- Sits on the crossbar that opens three breaker poles together, between two poles. It is the bar's bearing, spaces the contact carriers, and keeps arc gas and 480 V from crossing to the next pole.
- Crossbar: a 15 mm square with its corners rounded to 17.8 mm diameter. The part turns with it, through 24°.
- Carriers: one on each side, 15.4 mm wide, at 63.5 mm pitch. They are pushed up against the part.
- Case partition: 11 mm thick at the bore, centred between the carriers, with a 22.2 mm bore. A groove 2.8 mm wide and 30.2 mm across runs round the bore at mid-thickness. The case splits, so the part is laid in from above.
- Frame plate: 2 mm thick, with a 22 mm bore, 6.6 to 8.6 mm from the partition's middle on one side.
- 4,000 a year.

One moulding does all three jobs. It is compression moulded in glass-filled polyester, because it lies between two phases and close to their arcs.

Its length is the pitch less one carrier: 63.5 - 15.4 = 48.1 mm. Pushing the carriers against its ends then sets the poles without a gauge.

The outside is a journal of 21.9 mm, which turns in both partition and frame plate. At mid-length a baffle of 30 mm diameter and 2 mm thickness stands 4 mm proud and runs in the partition's groove. Gas and creeping current have to go out round it and back, instead of straight along the journal.

The bore copies the crossbar with 0.1 mm of play at the middle, so the flats turn the bush. The mould parts through the baffle, and a pin from each half forms the bore. Journal and bore therefore taper 0.6° per side from the middle. The wall is thinnest at the ends, over the bar's round corners, with 1.5 mm.

CAD program (build123d, mm):

```python
"""Crossbar bush. Sets the pitch of two carriers, and is the crossbar's journal in frame and partition. Its baffle runs in the partition's groove and parts the poles."""

import math
from build123d import *

PLAY = 0.2  # of pins and plates that move on cut or moulded faces
DEEP_DRAFT = 0.6
POLE_PITCH = 63.5
ARM_T = 12
CROSSBAR_BORE = 18
CROSSBAR_FLATS = 15
CROSSBAR_D = CROSSBAR_BORE - PLAY
BUSH_BORE = 22
BAFFLE_D = 30
BAFFLE_T = 2
CARRIER_T = 1.5
CARRIER_W = ARM_T + 2 * PLAY + 2 * CARRIER_T
SIDES = (-1, 1)
CUT = Mode.SUBTRACT


def discs(plane, d, places):
    with BuildSketch(plane) as sketch:
        with Locations(*places):
            Circle(d / 2)
    return sketch.sketch


def drafted(sketch, height, angle, radius=0):
    """A block that narrows by this draft angle as it leaves its sketch, on either side of it. The radius rounds its far end."""
    plane = Plane(sketch.faces()[0])
    with BuildPart() as block:
        for face in sketch.faces():
            with BuildPart() as prism:
                extrude(face, height)
                draft([f for f in prism.faces() if abs(f.normal_at().dot(plane.z_dir)) < 0.5], plane, angle * math.copysign(1, height))
                if radius:
                    fillet(prism.faces().sort_by(Axis(plane.origin, plane.z_dir * height))[-1].edges(), radius)
    return block.part


def crossbar_section(under=0):
    """The crossbar's section, a square with round corners, smaller across by this much."""
    with BuildSketch(Plane.XZ) as section:
        Circle((CROSSBAR_D - under) / 2)
        Rectangle(CROSSBAR_FLATS - under, CROSSBAR_FLATS - under, mode=Mode.INTERSECT)
    return section.sketch


def bush_bore(side):
    return drafted(crossbar_section(under=-PLAY / 2), side * POLE_PITCH / 2, -DEEP_DRAFT)


journal, baffle = (discs(Plane.XZ, d, [(0, 0)]) for d in (BUSH_BORE - PLAY / 2, BAFFLE_D))
with BuildPart() as bush:
    extrude(baffle, BAFFLE_T / 2, both=True)
    add([drafted(journal, side * (POLE_PITCH - CARRIER_W) / 2, DEEP_DRAFT) for side in SIDES])
    add([bush_bore(side) for side in SIDES], mode=CUT)

result = bush.part
```
